The first wheel of a toy's clockwork takes up to 43 N·mm from the mainspring at about 25 rpm. It turns loose on a brass journal of 4.9 mm, 0.9 mm long, between a flat disc and a 6.4 mm flange. Parallel to it, 10.8 mm away, is a brass pinion with eight leaves of module 0.4, a 20° pressure angle and a profile shift of +0.45. Four sprung fingers, 1.5 mm wide and 90° apart on a radius of 5.8 mm, press on its face; they must catch it in one direction, slip in the other, and find a new hold every 30°. A fixed plate lies 10.4 mm from the axis. The toy sells 50,000 a year at a low price.

Centres of 10.8 mm at module 0.4 need 54 teeth in all, so eight leaves leave 46 for the wheel, a step-up of 5.75. A profile shift of −0.45 matches the pinion's and keeps the centres. The teeth are made long, 1.15 modules above their middle line, so they stay in mesh when play opens the centres. The wheel is then 19 mm across and clears the plate by 0.9 mm.

It is 0.8 mm DC01, with teeth, bore and holes cut in one stroke of a compound die. That keeps them true to each other and needs no second operation. Zinc plating guards against rust.

The fingers catch in six round holes of 3.1 mm. At 60° spacing, opposite fingers meet holes together while the other pair rests on the face, which gives the 30° hold. At least 1.2 mm of metal remains between holes and tooth roots. The 5.0 mm bore runs with 0.1 mm of play.

The part in CadQuery (millimetres):

```python
"""Great wheel."""

from math import acos, cos, degrees, pi, radians, sin, tan
import cadquery as cq

KEY_ANGLE = 22
PRESSURE_ANGLE = 20
SPUR_MODULE, SPUR_SHIFT = 0.4, 0.45
GREAT_TEETH = 46
WHEEL_ADDENDUM, WHEEL_DEDENDUM = 1.15, 1.05  # modules: long teeth stay in mesh when the load takes up the pivots' play
WHEEL_BACKLASH = 0.04
GREAT_T = 0.8
GREAT_BORE, GREAT_HOLES, GREAT_HOLE_D, GREAT_HOLE_R = 5.0, 6, 3.1, 5.8  # the click's fingers drop into the holes


def polar(r, angle):
    return (r * cos(radians(angle)), r * sin(radians(angle)))


def flank(module, teeth, shift, backlash, tip_r, root_r):
    """(radius, degrees from the tooth's middle) up one involute flank."""
    alpha, pitch_r = radians(PRESSURE_ANGLE), module * teeth / 2
    base_r = pitch_r * cos(alpha)
    at_base = (module * (pi / 2 + 2 * shift * tan(alpha)) - backlash) / 2 / pitch_r + tan(alpha) - alpha
    radii = [base_r, base_r + 0.45 * (tip_r - base_r), tip_r]
    points = [(r, degrees(at_base - tan(acos(base_r / r)) + acos(base_r / r))) for r in radii]
    return [(root_r, points[0][1])] + points  # straight from the root to the base circle


def gear(teeth, side):
    """A toothed outline with one tooth on +x."""
    pitch = 360 / teeth
    root_r, root_angle = side[0]
    outline = cq.Workplane("XY").moveTo(*polar(root_r, -root_angle))
    for k in range(teeth):
        middle = pitch * k
        up, down = ([polar(r, middle + way * a) for r, a in side] for way in (-1, 1))
        outline = (
            outline.lineTo(*up[1])
            .threePointArc(up[2], up[3])
            .threePointArc(polar(side[-1][0], middle), down[3])
            .threePointArc(down[2], down[1])
            .lineTo(*down[0])
            .threePointArc(polar(root_r, middle + pitch / 2), polar(root_r, middle + pitch - root_angle))
        )
    return outline.close()


def wheel_flank(teeth):
    middle = SPUR_MODULE * (teeth / 2 - SPUR_SHIFT)
    return flank(SPUR_MODULE, teeth, -SPUR_SHIFT, WHEEL_BACKLASH, middle + WHEEL_ADDENDUM * SPUR_MODULE, middle - WHEEL_DEDENDUM * SPUR_MODULE)


GREAT_PHASE = 90  # the wheel is fitted turned through this angle, so that its tooth on +x points at the pinion
HOLE_PHASE = (KEY_ANGLE + 1 + GREAT_PHASE) % (360 / GREAT_HOLES)  # two fingers lie in holes, and two press on the wheel's face

wheel = gear(GREAT_TEETH, wheel_flank(GREAT_TEETH)).extrude(GREAT_T)
bore = cq.Workplane("XY").circle(GREAT_BORE / 2).extrude(GREAT_T)
holes = (
    cq.Workplane("XY")
    .polarArray(GREAT_HOLE_R, HOLE_PHASE, 360, GREAT_HOLES)
    .circle(GREAT_HOLE_D / 2)
    .extrude(GREAT_T)
)

result = wheel.cut(bore).cut(holes)
```
